- Job: give a bearing housing a true face outside a crane wheel block's side wall (S355, 9.5 mm, not to be thinned).
- Datum: axle axis at the wall's outer face; x up, y forward, z toward the wheel. Angles run from x to y.
- Wall: flat above x = -80; cut away where x < 36 and y > -49.
- Housing: 210 mm flange (-165 to 60°) seating at z = -4. Its barrel needs a 165 H7 seat, in line through pad, wall and inner cheek, and bears over 27.4 mm from 2 mm behind the flange.
- Wheel removal: clear path 166 mm wide toward 138.75°, its round end centred 8 mm along it.
- Screws: five M10 into the cheek, on a 185 mm circle at -131.25, -63.75, -41.25, 26.25 and 48.75°; 29 kN each.
- Load: 157/2 + 12.6 (skewing) = 91 kN upward, whole seat.
- Dusty halls, -20 to 60 °C.
- 400 a year.

The housing needs a machined face, but facing the wall itself would thin it. A 4 mm pad fills the distance to the flange and takes the cut instead. It is laser cut from S355, which welds readily to the wall, with stock on face and seat. Both are finished after welding, together with the wall and cheek, so the seat lines up through all three.

The pad is an open ring, because the wheel's way out must stay clear. Its ends stop at the wall's cut edges and where the flat ends, so no part of it overhangs.

The outside is 205 mm across. That leaves 4.5 mm of steel outside each 11 mm screw hole and keeps the edge 2.5 mm inside the flange's 105 mm radius. A 3 mm weld fillet along that edge stays 1 mm below the seating face.

The barrel touches only 2 mm of the pad's thickness, so the pad takes about 91 × 2/27.4 = 6.6 kN. Wall and cheek carry the rest.

The part in CadQuery (millimetres):

```python
"""Far seat pad."""

import math
import cadquery as cq

BOX_R = 20
AXLE_X, AXLE_Z = 100, 195  # from the box's rail face and its foot
CUT_X = 136
CUT_Z = 146
SEAT_D = 165  # H7
MOUTH_W, MOUTH_AT, MOUTH_L = 166, 8, 200  # opens each seat toward the cut-away corner, so that the wheel set leaves whole
PAD_D, PAD_T = 205, 4  # welded pad that widens each seat
SCREW_HOLE = 11
HOUSING_TURN = -52.5
BOLT_PCD, PAIR_STEP, PAIR_SPREAD = 185, 90, 22.5
BOLT_ANGLES = [pair * PAIR_STEP + side * PAIR_SPREAD / 2 for pair in (-1, 0, 1) for side in (-1, 1)]
SCREW_ANGLES = [HOUSING_TURN + a for a in BOLT_ANGLES[1:]]  # the first hole lies over the cut-away corner
MOUTH_ANGLE = SCREW_ANGLES[-1] + 90  # square to the line through the end screws


def polar(r, angle):
    return r * math.cos(math.radians(angle)), r * math.sin(math.radians(angle))


def seat_holes():
    return [polar(BOLT_PCD / 2, a) for a in SCREW_ANGLES]


def seat():
    """The room of a barrel and its way out, about the axle."""
    mouth = (
        cq.Workplane("XY")
        .center(*polar(MOUTH_AT + MOUTH_L / 2, MOUTH_ANGLE))
        .slot2D(MOUTH_L + MOUTH_W, MOUTH_W, MOUTH_ANGLE)
        .extrude(-PAD_T)
    )
    return cq.Workplane("XY").circle(SEAT_D / 2).extrude(-PAD_T).union(mouth)


def make_seat_pad():
    corner = (
        cq.Workplane("XY")
        .center(CUT_X - AXLE_X - PAD_D / 2, CUT_Z - AXLE_Z + PAD_D / 2)
        .rect(PAD_D, PAD_D)
        .extrude(-PAD_T)
    )
    # ends where the box's corner begins
    end = (
        cq.Workplane("XY")
        .center(BOX_R - AXLE_X - PAD_D / 2, 0)
        .rect(PAD_D, PAD_D)
        .extrude(-PAD_T)
    )
    screws = cq.Workplane("XY").pushPoints(seat_holes()).circle(SCREW_HOLE / 2).extrude(-PAD_T)
    return (
        cq.Workplane("XY")
        .circle(PAD_D / 2)
        .extrude(-PAD_T)
        .cut(seat())
        .cut(corner)
        .cut(end)
        .cut(screws)
    )


result = make_seat_pad()
```
